A carriage straddles a 20 mm square beam between two upright plates, and this is the rear one. Positions count from the beam's centre, u along the beam and v up. Four M5 bolts at u = ±27, v = ±15.74 mm carry the wheels and tie the two plates together. The lower pair pass through adjusting bushes with a 7.1 mm collar, centred 0.5 mm further out. The drive motor (42.3 mm square, pilot 22 mm, four M3 on a 31 mm square) hangs on the back at (0, 25.5); its 16 mm pulley works between the plates and pulls with up to 31 N. A second motor passes over the part, with its underside at v = 47.85. Rubber end stops meet the side edges at u = ±35, v = 0. Indoor use, 20 a year.

The wheels mount on one face, the motor on the other, and the end stops meet the edges, so this is a laser-cut plate in 3 mm 6061-T6, anodised black. The axle and motor holes are finished in a jig, because they set wheel alignment and belt run.

The stops fix the width at 70 mm. The top edge is at v = 45.5, which leaves 2.35 mm under the second motor and still 4.5 mm above the centres of the upper motor screws. The lower edge at −24.5 leaves 5 mm under the bush holes.

The upper axle holes are 5.1 mm, close on the M5 bolts, because these two wheels set the carriage's position. The lower holes are 7.2 mm, so that the collars can turn. The motor's hole is 22.3 mm: it centres the pilot and lets the pulley through.

Corners have a 3 mm radius. Two further 3.4 mm holes sit at u = ±25, v = 37.

The model, in CadQuery:

```python
"""Rear plate."""

import cadquery as cq

CLEAR = {2: 2.4, 3: 3.4, 4: 4.5, 5: 5.5}
PROFILE = 20
HALF = PROFILE / 2
VEE_W = 9.2
TREAD = 5.6
MINI_D = 15.2
AXLE_HOLE, ECCENTRIC_HOLE, THROW = 5.1, 7.2, 0.5
PRELOAD = 0.06  # the eccentrics press the tyres into the V
MINI_RISE = HALF + MINI_D / 2 - (VEE_W - TREAD) / 2 - PRELOAD
MOTOR_HOLES = 31
PILOT_D = 22
PILOT_HOLE = PILOT_D + 0.3
PLATE_T, PLATE_R = 3, 3
CARRIAGE_W = 70
CARRIAGE_BOTTOM = -24.5
REAR_TOP = 45.5
MINI_SPAN = 54
Y_MOTOR_RISE = 25.5
TIE_HOLES = [(-25, v) for v in (37, 55, 75)]


def grid(across, along, x=0, y=0):
    return [(x + i * across / 2, y + j * along / 2) for j in (1, -1) for i in (-1, 1)]


def axles(wheel_span, rise):
    """Upper axles, and the holes of the lower axles' eccentrics."""
    return ([(s * wheel_span / 2, rise) for s in (-1, 1)],
            [(s * (wheel_span / 2 + THROW), -rise) for s in (-1, 1)])


def drive_holes(wheel_span, rise, motor_rise):
    """The holes for four wheels and a NEMA 17 motor, by diameter."""
    upper, eccentrics = axles(wheel_span, rise)
    return [
        (AXLE_HOLE, upper),
        (ECCENTRIC_HOLE, eccentrics),
        (PILOT_HOLE, [(0, motor_rise)]),
        (CLEAR[3], grid(MOTOR_HOLES, MOTOR_HOLES, 0, motor_rise)),
    ]


def make_plate(width, bottom, top, holes, corner=PLATE_R):
    """holes: (diameter, places)."""
    plate = (
        cq.Workplane("XY")
        .center(0, (bottom + top) / 2)
        .rect(width, top - bottom)
        .extrude(PLATE_T)
        .edges("|Z")
        .fillet(corner)
    )
    for diameter, places in holes:
        plate = plate.faces(">Z").workplane(origin=(0, 0, 0)).pushPoints(places).hole(diameter)
    return plate


holes = [(CLEAR[3], [(u, TIE_HOLES[0][1]) for u in (TIE_HOLES[0][0], -TIE_HOLES[0][0])])]

result = make_plate(CARRIAGE_W, CARRIAGE_BOTTOM, REAR_TOP, drive_holes(MINI_SPAN, MINI_RISE, Y_MOTOR_RISE) + holes)
```
